The cart's two nose beams carry the front suspension and end against a cross member. The main rails start on its other side, further out. We need a piece that leads the beams' bending across to the rails, above and below the member on both sides: four a cart, 8,000 a year.

Measured back from the front axle (x) and out from the centre line (y): the beam covers y 130 to 180 and ends at x 390. The member covers x 390 to 440 and reaches y 295. The rail covers y 245 to 295 from x 440 back. All three are 80 mm high, with tops and undersides flush. On top of the rail another cross tube begins at x 460.

A pothole bends each beam with 2.5 kNm at the member. The place is open to road spray.

The tubes are flush above and below, so a flat plate can lie across all three. It is 5 mm S235, laser-cut, welded on and powder-coated with the frame. Having no bends or handed features, one blank turned over serves all four places.

The plates work as a pair. If they took the whole moment, each would carry 2.5 kNm / 85 mm = 29 kN. Over the 34 x 5 mm of its narrow ends that is 173 MPa in direct pull, below the 235 MPa yield. The member between them takes the sideways step.

Each end is 34 mm wide on a 50 mm tube, which leaves 8 mm each side there for a fillet weld. The plate laps the beam by 90 mm, from x 300, and a slanting outer edge leads across to the rail. At the back it stops at x 455, 5 mm short of the cross tube. Corners have an 8 mm radius.

The part in CadQuery (millimetres):

```python
"""Nose gusset. Over and under the front member, it leads a nose beam's bending across to the rail"""

import cadquery as cq

PLATE = 5
RAIL_Y = 270
RAIL_FRONT = 440
SEAT_X, SEAT_PITCH = (885, 1235), 885
BEARER_X = (480, *SEAT_X, 1640, *(x + SEAT_PITCH for x in SEAT_X))
NOSE_Y = 155

front, back, land = RAIL_FRONT - 140, BEARER_X[0] - 25, 17

result = (
    cq.Workplane("XY")
    .polyline([
        (front, NOSE_Y - land),
        (RAIL_FRONT - 8, NOSE_Y - land),
        (back, RAIL_Y - land),
        (back, RAIL_Y + land),
        (RAIL_FRONT - 42, RAIL_Y + land),
        (front, NOSE_Y + land),
    ])
    .close()
    .extrude(PLATE)
    .edges("|Z")
    .fillet(8)
)
```
